- Hangs a robot's gripper on its forearm, and takes the rod that keeps it level.
- Datum: wrist axis, which runs square through this part; angles from the rear horizontal, upward.
- It stands beside the gripper's servo, between two horizontal plates 3 mm thick and 2.5 mm apart, midway about the datum. Both have a notch 12.2 mm long and just over 3 mm wide, centred on the datum and open to the servo's window, which is 23.8 mm long.
- The plates are clamped together. One clamp screw's shank blocks the way from 12.2 mm behind the datum; ahead, the upper plate ends at 17.2 mm.
- An M3 screw on the wrist axis and another at the rod's pivot, 21 mm out at 115°, must be held here.
- Loads: 0.5 N of weight at the wrist, 1.5 N from the rod.
- It must come out for repair.
- Five a year.

The two plates are clamped anyway, so they can hold this part without screws of its own. It is a flat piece of 3 mm acrylic, cut by laser and set on edge.

Two tongues, 2.5 mm high to match the gap, run out between the plates: 16.5 mm ahead, and 11.5 mm behind to stop 0.7 mm short of the clamp screw. They resist tilting. A 12 mm tab drops into the lower notch and a trunk of the same width rises through the upper one, so the part can't slide along the arm; the servo closes the open side of both notches. For repair the lower plate and the servo come off first, then the part moves aside into the window, 2 mm back and down: its upper end reaches 12.9 mm ahead of the datum, the window only 11.9 mm.

Above the upper plate the trunk narrows and leans forward to a 4 mm radius round the rod's pivot. Rod force is small: 1.5 N over 21 mm is 32 N mm at the wrist.

Both holes are 2.6 mm, so M3 screws form their threads. The wrist hole is wider than the tongues are high, but tab and trunk put material below and above it.

The model, in build123d:

```python
"""Right mount."""

import math
from build123d import *

T = 3  # acrylic sheet; set it to the sheet's measured thickness, and tab and trunk follow
PLAY = 0.2  # the trunk keeps its full width so far above the upper plate
LEAD_IN = 0.5  # chamfer on the end of a tab
PILOT = 2.6  # an M3 screw forms its own thread in it
EAR_T = 2.5
FRONT_ARM, FRONT_ANGLE = 21, 115  # from the wrist axis to the rod's pivot: length, and angle from the rear horizontal
ROD_W = 8
MOUNT_L, MOUNT_TONGUES = 12, (-16.5, 11.5)  # the tongues end beside the clamp screws


def polar(origin, radius, angle):
    return origin[0] + radius * math.cos(math.radians(angle)), origin[1] + radius * math.sin(math.radians(angle))


def bearing(a, b):
    return math.degrees(math.atan2(b[1] - a[1], b[0] - a[0]))


def tangent(centre, radius, outside, side):
    """Where a line from a point outside touches a circle."""
    return polar(centre, radius, bearing(centre, outside) + side * math.degrees(math.acos(radius / math.dist(centre, outside))))


def holes(diameter, *places):
    with Locations(*places):
        Circle(diameter / 2, mode=Mode.SUBTRACT)


def tab(length, at, angle):
    """A tab that stands one sheet thickness out from an edge, toward angle."""
    half = length / 2
    with Locations(Location(at, angle)):
        Polygon((-1, -half), (T - LEAD_IN, -half), (T, LEAD_IN - half), (T, half - LEAD_IN), (T - LEAD_IN, half), (-1, half), align=None)


def mount_body():
    """Tongues as thick as the servo's ears, clamped with them, and a tab down into the plate."""
    front, rear = MOUNT_TONGUES
    with Locations(((front + rear) / 2, 0)):
        Rectangle(rear - front, EAR_T)
    tab(MOUNT_L, (0, -EAR_T / 2), -90)


head, neck, half = polar((0, 0), FRONT_ARM, FRONT_ANGLE), EAR_T / 2 + T + PLAY, MOUNT_L / 2
with BuildPart() as mount:
    with BuildSketch():
        mount_body()
        Polygon((-half, 0), (half, 0), (half, neck), tangent(head, ROD_W / 2, (half, neck), 1), tangent(head, ROD_W / 2, (-half, neck), -1), (-half, neck), align=None)
        with Locations(head):
            Circle(ROD_W / 2)
        holes(PILOT, (0, 0), head)
    extrude(amount=T)

result = mount.part
```
